The mains cable of a packing machine comes down from the ceiling into an upright duct on the roof. This part closes the duct's top and holds the cable's gland.

- The duct is a steel tube, 60 mm square outside with a 2 mm wall and 4 mm outer corner radius.
- The gland has an M25 x 1.5 male thread, 8 mm long, and sits on the duct's axis. It grips one 14 mm cable.
- The duct's inside cannot be reached from below once it stands on the frame.
- Someone may tug the cable: allow 100 N.
- Dust and drips must stay out.
- Make 40 a year.

With no access inside the duct, a lock nut under the gland is out of the question, so the cap itself must carry the thread. A 2 mm sheet would give barely more than one turn of M25 x 1.5. A 6 mm plate gives four, ample for a 100 N tug.

The plate is S235, 60 x 60 mm with 4 mm corners, the same outline as the duct. It needs no locating lip, and the weld can run round the whole joint and seal it. The blank is laser cut, the central hole is drilled and tapped, and the edges are tumbled. Powder coating comes after the cap is welded on.

The part in build123d (millimetres):

```python
"""Duct cap."""

from build123d import *

DUCT = 60
GLAND = 25
FOOT_T = 6
LEG_R = 4
Z = Vector(0, 0, 1)
DOWN = (Align.CENTER, Align.CENTER, Align.MAX)
CUT = Mode.SUBTRACT


def at(point, z=Z, x=None):
    return Plane(origin=Vector(point), x_dir=x, z_dir=z).location


def block(x, y, z, mode=Mode.ADD, r=0):
    """A box between three pairs of coordinates; r rounds its upright edges."""
    with BuildSketch(Plane.XY.offset(min(z))) as plan:
        with Locations((sum(x) / 2, sum(y) / 2)):
            RectangleRounded(abs(x[1] - x[0]), abs(y[1] - y[0]), r) if r else Rectangle(abs(x[1] - x[0]), abs(y[1] - y[0]))
    extrude(plan.sketch, amount=abs(z[1] - z[0]), dir=Z, mode=mode)


def both(size):
    return -size / 2, size / 2


def holes(d, depth, points, out=Z):
    """Holes sunk from points on the face that looks along out."""
    with Locations(*[at(p, out) for p in points]):
        Cylinder(d / 2, depth, align=DOWN, mode=CUT)


with BuildPart() as part:
    block(both(DUCT), both(DUCT), (0, FOOT_T), r=LEG_R)
    holes(GLAND, FOOT_T, [(0, 0, FOOT_T)])

result = part.part
```
